An upright shaft steers one wheel unit of a robot and lets the wheel's cable through its middle. Four go into each of 100 robots a year. Datum: the top face of the yoke that hangs from it, z up.
- Yoke: 5 mm plate, 24.2 mm centre hole, six M6 x 12 screws from below on a 46 mm circle, and a 6 mm dowel on the same circle.
- The bearing housing starts at z = 8.
- Bearings with 30 mm bore, z = 13 to 48; they act at z = 2 and 59.
- Gear with 28 mm bore, z = 48 to 65, key 8 x 7 x 14. An M25 x 1.5 nut, 7 mm thick, clamps gear and bearings.
- Encoder ring with 20 mm bore, z = 78 to 96, held by a set screw 4 mm below its top.
- A 12 mm plug must pass through cable sleeves of 14 mm bore and 16 mm outside.
- Loads: 45 N m of steering, and 380 N sideways at the floor, 204 mm below.

Everything on this shaft must run true to the bearings, so all seats, the thread and the bore are turned in one chucking from C45.

The diameters step down from 30 to 28, 25 and 20 mm, so each part goes on from above. The bearing seat ends 1 mm short of the gear and the gear's seat 1 mm short of the nut. The nut therefore clamps the parts and not a shoulder.

The 16 mm bore takes the sleeves. At the lower bearing's load centre the skid gives 380 x 206 = 78 N m, which in a 30/16 mm tube is 32 MPa. The key is worked harder: 45 N m at 14 mm radius is 3,210 N, or 157 MPa on the seat's 3.4 x 6 mm of straight flank.

The 60 mm flange is 7 mm thick, all of it thread for the M6 screws, and ends 1 mm below the housing. A pilot centres the yoke and the dowel sets its angle. A flat at the top receives the encoder's set screw.

The model, in build123d:

```python
"""Steering shaft. Hollow for the wheel's cable; the yoke hangs under its flange, at z = 0."""

import math
from build123d import *

def sin(degrees):
    return math.sin(math.radians(degrees))


def cos(degrees):
    return math.cos(math.radians(degrees))


def ring(radius, count, start=0):
    return [(radius * cos(start + 360 * k / count), radius * sin(start + 360 * k / count)) for k in range(count)]


LEAD_IN = 0.5
PRESS = 0.01
SLIP = 0.03
PLATE_T = 8
CHASSIS_Z = 224
FLOOR_Z = CHASSIS_Z + PLATE_T
YOKE_Z = 204
STEER_BEARING = (30, 55, 13)  # 7006 B, back to back: their load centres lie 57 apart
LOWER_Z, BEARING_GAP = 217, 9
UPPER_Z = LOWER_Z + STEER_BEARING[2] + BEARING_GAP
GEAR_Z = UPPER_Z + STEER_BEARING[2]
SHAFT_PILOT, SHAFT_FLANGE, SHAFT_FLANGE_T, SHAFT_BORE, GEAR_BORE, NUT_THREAD, ENCODER_BORE = 24, 60, 7, 16, 28, 25, 20
YOKE_CIRCLE, YOKE_DOWEL = 23, (6, 12)  # the dowel clocks the yoke to the gear's key and the encoder's flat
YOKE_SCREWS = ring(YOKE_CIRCLE, 6, 30)
GEAR_BOSS = 3
GEAR_W = 14
GEAR_TOP = GEAR_Z + GEAR_BOSS + GEAR_W
GEAR_KEY = (8, 7, 14, 4)
STAND_H = 47
STAND_TOP = FLOOR_Z + STAND_H
BRACKET_T = 3
ENCODER_H = 18
ENCODER_Z = STAND_TOP + BRACKET_T
ENCODER_FLAT = ENCODER_BORE / 2 - 0.5
FLAT_L = 8
SHAFT_TOP = ENCODER_Z + ENCODER_H
YOKE_T = 5


def broken(points):
    """A turned outline of (diameter, z) corners; a third number is the corner's chamfer."""
    outline = []
    for k, (d, z, *edge) in enumerate(points):
        if not edge:
            outline.append((d, z))
            continue
        for other in (points[k - 1], points[(k + 1) % len(points)]):
            share = edge[0] / math.hypot((other[0] - d) / 2, other[1] - z)
            outline.append((d + (other[0] - d) * share, z + (other[1] - z) * share))
    return outline


def half_section(points):
    with BuildSketch(Plane.XZ) as section:
        with BuildLine():
            Polyline(*[(d / 2, z) for d, z in broken(points)], close=True)
        make_face()
    return section.sketch


def holes(places, diameter, z=0):
    with Locations(*[(x, y, z) for x, y in places]):
        Hole(diameter / 2)


def top(z):
    return Plane.XY.offset(z)


def keyseat(key, shaft, z):
    with BuildSketch(Plane((shaft / 2 - key[3], 0, z), (0, 0, 1), (1, 0, 0))) as seat:
        SlotOverall(key[2], key[0])
    return seat.sketch


SHAFT_SEAT, SHAFT_STEPS = STEER_BEARING[0] + PRESS, [z - YOKE_Z for z in (LOWER_Z, GEAR_Z - 1, GEAR_TOP - 1, ENCODER_Z, SHAFT_TOP)]
SHAFT_OUTSIDE = [(SHAFT_PILOT, 0.5 - YOKE_T, LEAD_IN), (SHAFT_PILOT, 0), (SHAFT_FLANGE, 0, LEAD_IN), (SHAFT_FLANGE, SHAFT_FLANGE_T, LEAD_IN), (36, SHAFT_FLANGE_T),
                 (36, SHAFT_STEPS[0]), (SHAFT_SEAT, SHAFT_STEPS[0]), (SHAFT_SEAT, SHAFT_STEPS[1], LEAD_IN), (GEAR_BORE - SLIP, SHAFT_STEPS[1]), (GEAR_BORE - SLIP, SHAFT_STEPS[2], LEAD_IN),
                 (NUT_THREAD, SHAFT_STEPS[2]), (NUT_THREAD, SHAFT_STEPS[3], 1), (ENCODER_BORE - SLIP, SHAFT_STEPS[3]), (ENCODER_BORE - SLIP, SHAFT_STEPS[4], LEAD_IN)]
SHAFT_INSIDE = [(SHAFT_BORE, SHAFT_STEPS[4], LEAD_IN), (SHAFT_BORE, 0.5 - YOKE_T, LEAD_IN)]
SHAFT_RELIEF = (NUT_THREAD - 2.2, SHAFT_STEPS[2], SHAFT_STEPS[2] + 2.5)  # diameter, from, to
GEAR_KEY_Z = (GEAR_Z + GEAR_TOP) / 2 - 1

with BuildPart() as shaft:
    revolve(half_section(SHAFT_OUTSIDE + SHAFT_INSIDE), Axis.Z)
    extrude(keyseat(GEAR_KEY, GEAR_BORE, GEAR_KEY_Z - YOKE_Z), GEAR_KEY[1], mode=Mode.SUBTRACT)
    with BuildSketch(top(SHAFT_RELIEF[1])):
        Circle(NUT_THREAD / 2)
        Circle(SHAFT_RELIEF[0] / 2, mode=Mode.SUBTRACT)
    extrude(amount=SHAFT_RELIEF[2] - SHAFT_RELIEF[1], mode=Mode.SUBTRACT)
    with Locations((ENCODER_FLAT, 0, SHAFT_STEPS[4])):  # for the encoder's set screw
        Box(ENCODER_BORE, ENCODER_BORE, FLAT_L, align=(Align.MIN, Align.CENTER, Align.MAX), mode=Mode.SUBTRACT)
    holes(YOKE_SCREWS, 6)
    holes([(YOKE_CIRCLE, 0)], YOKE_DOWEL[0] - 2 * PRESS)

result = shaft.part
```
